A robot vacuum's dust bin lifts straight up out of the body. When it is back in place, its air outlet must join the fan's duct without a leak.
- Bin: flat rear face with an outlet of 63 mm wide by 27 mm high. The bin's bottom edge is 5.2 mm below the outlet.
- Duct: a parallel flange with a matching window. The flange reaches 5.7 mm past each end of the window and 5 mm above it.
- Distance between the two faces, bin in place: 1.6 mm.
- The faces slide past each other each time the bin is emptied, often daily.
- The joint should also steady the bin, which has no latch.
- Yearly need: 50,000.

The two faces meet by sliding, so the gasket has to yield sideways as well as shut the gap. Soft foam does both, and a flat frame can be die cut from the roll.

It is 2.5 mm thick and is squeezed to 1.6 mm, by 36 percent. That pressure seals, and its friction keeps the bin from rattling or lifting by itself.

The frame measures 73 x 36 mm outside. It stays 0.7 mm inside the ends of the duct's flange and 0.2 mm above the bin's bottom edge, so no strip of foam hangs free to be caught on the way in. The opening is 65 x 27.5 mm, 1 mm clear of the outlet at each end. The border is 4 mm at the ends and top and 4.5 mm below. Rounded outer corners give the foam less to peel by.

It is glued to the bin, where the user can see its wear.

CAD program (build123d, mm):

```python
"""Outlet gasket, with its glued side at z = 0. x runs to the robot's left and y down toward the floor, from the middle of the robot's belly, so the lower border is the one at the greater y."""

from build123d import *

DRAFT = 0.6
OUTLET = -45, 20, -47, -18  # x from, x to, y from, y to: 1 mm past the bin's outlet at each end and 2 mm below it
GASKET_T = 2.5


def rect(x0, x1, y0, y1, radius=0):
    with BuildSketch() as sketch:
        with Locations(((x0 + x1) / 2, (y0 + y1) / 2)):
            Rectangle(abs(x1 - x0), abs(y1 - y0))
        if radius:
            fillet(sketch.vertices(), radius)
    return sketch.sketch


def drafted(sketch, z0, z1, draft=DRAFT, at=None):
    """The sketch drawn from z0 to z1, narrowing on its way; it has its own size at z0, or at the height given."""
    neutral = Plane((0, 0, z0 if at is None else at), z_dir=(0, 0, z1 - z0))
    prisms = [Solid.extrude(face.moved(Pos(0, 0, z0)), (0, 0, z1 - z0)) for face in sketch.faces()]
    return [prism.draft([f for f in prism.faces() if abs(f.normal_at().Z) < 0.5], neutral, draft) if draft else prism for prism in prisms]


def pad(sketch, z0, z1, draft=DRAFT, at=None, on=Location(), mode=Mode.ADD):
    add([on * solid for solid in drafted(sketch, z0, z1, draft, at)], mode=mode)


def outlet_gasket_outline():
    return rect(OUTLET[0] - 4, OUTLET[1] + 4, OUTLET[2] - 4, OUTLET[3] + 3, 3) - rect(OUTLET[0], OUTLET[1], OUTLET[2], OUTLET[3] - 1.5, 2)


sketch = outlet_gasket_outline()
thickness = GASKET_T

with BuildPart() as sheet:
    pad(sketch, 0, thickness, 0)

result = sheet.part
```
